This is the left side plate of a breaker's closing mechanism. Positions are (back, up) from the cam shaft's axis.

Bushes: cam shaft 18 diameter (0,0); rocker 14 (-42,-35). Shaft ends, 8, whose spacing sets the latches' grip: (-24,65), (-26.4,133.3), (-52.5,90.6). Back stop, 6: (13,116). M6 screws: (39.2,123.6), (71,-51.5), (71,-67.5). Motor: boss 25 (59.6,-20.5), four M4 on 32. Clamp bars, 12 square: (68,59), (68,151), pulling toward the case's face at 82. The 20 mm pole shaft, cranks welded on, enters from behind to (50,95), 0.5 clear. A 12 mm pin head passes at (64,128.2). Spring posts, 4: (-51.2,138.1), (-9,42), (0.5,102); 6: (66,5.3). Interlock studs, 6: (25,-65), (25,102); its finger, 3 x 12, rises 8 from (-14.9,133.3). Trip actuator, M3: (5.6,148.3), (25.6,148.3). Earth strap, M5: (47,72). Open button stops at (-54.3,111.7).

The closing spring's 2.0 kN acts 19 from the right plate, of 78 between plates. 2,000 a year.

Nearly everything in the mechanism is located by this plate, so accurate holes matter more than strength. It is a flat S355 plate, 4 thick and 240 high, laser-cut without a press tool. The seats of shafts, bushes and studs are then reamed in one jig, because the spacing of the latch and release shafts decides how far the latches grip.

The closing spring sits nearer the right plate, so of the push at its fixed end this one takes 2.0 x 19 / 78 = 0.49 kN. Even if a single M6 screw carried that, it would be 490 / (6 x 4) = 20 MPa. The thickness also gives the earth strap's M5 screw five turns of thread.

The pole shaft's slot is 21 wide and open to the rear, since the welded cranks would not pass through a round hole. Two square windows take the clamp bars, which press the 8 mm strip behind them against the case. Windows only 12 deep would leave a 12 mm bar no play, and it might not slide in, so their front edges lie 0.3 further forward, which makes them 12.3 deep. Each bar passes through both plates, so the right plate's designer is asked to move the front edges of its windows by the same 0.3. A 13 hole lets the link pin's head through. A step in the front edge stops the open button, and a 6 wide slot lets the interlock's finger rise.

The model, in CadQuery:

```python
"""Left plate, lying on its outer face: x runs to the back and y up, with the cam shaft's axis at (50, 203)."""

import math
import cadquery as cq


def polar(centre, radius, angle):
    return (centre[0] + radius * math.cos(math.radians(angle)), centre[1] + radius * math.sin(math.radians(angle)))


def heading(a, b):
    return math.degrees(math.atan2(b[1] - a[1], b[0] - a[0])) % 360


def meet(a, from_a, b, from_b):
    """Where two links from a and b meet, left of the line from a to b."""
    span = math.dist(a, b)
    return polar(a, from_a, heading(a, b) + math.degrees(math.acos((from_a**2 + span**2 - from_b**2) / (2 * from_a * span))))


O = (0, 0)
SIDES = (-1, 1)
PLAY = 0.2  # of the clamp bars in their windows, up and down
BAR_ROOM = 0.3  # in front of the clamp bars, so that they slide in
CLEAR = {3: 3.4, 4: 4.5, 5: 5.5, 6: 6.6, 8: 9}
NECK = 0.7
MODULE = 1.5
INTERLOCK_NOSE = (75, 118)
INTERLOCK_TRAVEL = 8
INTERLOCK_STUDS = [(INTERLOCK_NOSE[0], z) for z in (138, 305)]
CASE_Y = (132, 287)
CARRIER_PIN = (186, 301)
POLE_SHAFT, POLE_ARM, POLE_LINK, POLE_SWING = (100, 298), 36, 51, 55
POLE_ARM_ANGLE = heading(POLE_SHAFT, meet(POLE_SHAFT, POLE_ARM, CARRIER_PIN, POLE_LINK)) + POLE_SWING
CRANK_PIN = polar(POLE_SHAFT, POLE_ARM, POLE_ARM_ANGLE)
CAM_SHAFT, LATCH_SHAFT = (50, 203), (26, 268)
MAIN_ARM = 28
MAIN_ARM_ANGLE = 208
MAIN_PIN = polar(POLE_SHAFT, MAIN_ARM, MAIN_ARM_ANGLE)
BACK_STOP = (63, 319)
CRANK_HUB, CRANK_EYE, BUFFER = 16, 9, (11.6, 18, 16)  # the buffer is stretched over a spacer of 12
CRANK_FLANK = POLE_ARM_ANGLE + math.degrees(math.acos((CRANK_HUB - CRANK_EYE) / POLE_ARM))
OPEN_STOP = polar(polar(POLE_SHAFT, POLE_ARM / 2, POLE_ARM_ANGLE), (CRANK_HUB + CRANK_EYE + BUFFER[1]) / 2, CRANK_FLANK)
PLATE_T = 4
POLE_SHAFT_SLOT = 21
CLAMP_BARS = [(118, 262), (118, 354)]
CLAMP_BAR = 12
ROCKER_SHAFT = (8, 168)
SPRING_BEAM = (121, 143.5)
BEAM_SCREWS = [(SPRING_BEAM[0], SPRING_BEAM[1] + s * 8) for s in SIDES]
RETURN_SPRING, LATCH_SPRING = (15, 2.2, 95, 87, 29), (6, 0.7, 31.5, 25.5, 21)  # hooked
RETURN_SPAN, LATCH_SPAN = (fitted - wire - NECK * pin for (_, wire, fitted, *_), pin in ((RETURN_SPRING, 6), (LATCH_SPRING, 4)))  # between the pins in its hooks
TRIP_LATCH_R = 68
CLOSE_LATCH_R = 38
RELEASE_TURN = 22
TRIP_SHAFT, CLOSE_SHAFT = polar(LATCH_SHAFT, TRIP_LATCH_R + 0.3, 92), polar(LATCH_SHAFT, CLOSE_LATCH_R + 0.3, 138)
PADDLE_LONG = 22
PADDLE_SHORT = 15
SHAFT_FLAT = 4
FLAP_T = 2
WING_RISE = (6, 12)
INTERLOCK_FINGER = (TRIP_SHAFT[0] + 11.5, TRIP_SHAFT[1] + WING_RISE[0])
INTERLOCK_FINGER_H = 12
WHEEL_N = 66
MOTOR_PINION_N = 18
MOTOR_ANGLE = -19
MOTOR = polar(CAM_SHAFT, MODULE * (WHEEL_N + MOTOR_PINION_N) / 2, MOTOR_ANGLE)
MOTOR_BOSS = 25
MOTOR_HOLES = [polar(O, 16, 45 + 90 * k) for k in range(4)]
COIL_REACH = 38.5
COIL_HOLES = (8, 28)
TRIP_COIL = (TRIP_SHAFT[0] - SHAFT_FLAT + COIL_REACH, TRIP_SHAFT[1] + PADDLE_SHORT)
BUTTON_STROKE = PADDLE_LONG * math.sin(math.radians(RELEASE_TURN))
LATCHED_Y = TRIP_SHAFT[0] - SHAFT_FLAT + 64
LATCHED_HOLES = [LATCHED_Y - hole for hole in COIL_HOLES]
TRIP_SHAFT_HOOK = (TRIP_SHAFT[0] - SHAFT_FLAT - FLAP_T / 2, TRIP_SHAFT[1] - 15)
CLOSE_LATCH_HOOK = (13, 245)
TRIP_SHAFT_POST, CLOSE_LATCH_POST = (polar(hook, LATCH_SPAN, way) for hook, way in ((TRIP_SHAFT_HOOK, 135), (CLOSE_LATCH_HOOK, 0)))
BLOCKER_POST = (50.5, 305)
OPENING_POST = polar(MAIN_PIN, RETURN_SPAN - (8 - NECK * 6) / 2, -62)
BUTTON_SEAT_Y = -14
BOND_SCREW = (97, 275)


def at_corners(*corners):
    """A test for the upright edges that stand on the given corners."""
    return lambda edge: any(math.dist(edge.Center().toTuple()[:2], corner) < 0.01 for corner in corners)


rear, button_stop = CASE_Y[0], BUTTON_SEAT_Y + 1.5 + BUTTON_STROKE

plate = (
    cq.Workplane("XY")
    .polyline([(-6, 128), (rear, 128), (rear, 368), (-8, 368), (-8, 331), (button_stop, 327), (button_stop, 304), (-11, 301), (-11, 284), (-6, 278)])
    .close()
    .extrude(PLATE_T)
)
plate = plate.edges("|Z").filter(at_corners((-6, 128), (-8, 368))).fillet(6)
plate = plate.edges("|Z").filter(at_corners((rear, 128), (rear, 368), (-11, 301), (-11, 284))).fillet(3)

# slots and clamp bar windows
plate = (
    plate.faces(">Z").workplane(origin=(0, 0, 0))
    .pushPoints([((POLE_SHAFT[0] + rear) / 2, POLE_SHAFT[1])])
    .slot2D(rear - POLE_SHAFT[0] + POLE_SHAFT_SLOT, POLE_SHAFT_SLOT)
    .cutThruAll()
    .pushPoints([(y - BAR_ROOM / 2, z) for y, z in CLAMP_BARS])  # the rear edges stay on the bars
    .rect(CLAMP_BAR + BAR_ROOM, CLAMP_BAR + PLAY)
    .cutThruAll()
    .pushPoints([(INTERLOCK_FINGER[0], INTERLOCK_FINGER[1] + (INTERLOCK_TRAVEL - INTERLOCK_FINGER_H) / 2)])
    .slot2D(INTERLOCK_FINGER_H + INTERLOCK_TRAVEL + 6, 6, 90)
    .cutThruAll()
)

# round holes
plate = (
    plate.faces(">Z").workplane(origin=(0, 0, 0))
    .pushPoints([CAM_SHAFT]).hole(18)
    .pushPoints([ROCKER_SHAFT]).hole(14)
    .pushPoints([TRIP_SHAFT, CLOSE_SHAFT, LATCH_SHAFT]).hole(8)
    .pushPoints([BACK_STOP, OPENING_POST, *INTERLOCK_STUDS]).hole(6)
    .pushPoints([OPEN_STOP, *BEAM_SCREWS]).hole(CLEAR[6])
    .pushPoints([MOTOR]).hole(MOTOR_BOSS + 0.1)
    .pushPoints([(MOTOR[0] + y, MOTOR[1] + z) for y, z in MOTOR_HOLES]).hole(CLEAR[4])
    .pushPoints([(y, TRIP_COIL[1]) for y in LATCHED_HOLES]).hole(CLEAR[3])
    .pushPoints([TRIP_SHAFT_POST, CLOSE_LATCH_POST, BLOCKER_POST]).hole(4)
    .pushPoints([BOND_SCREW]).hole(5)
    .pushPoints([CRANK_PIN]).hole(13)  # the middle pole's link pin goes in through it
)

result = plate
```
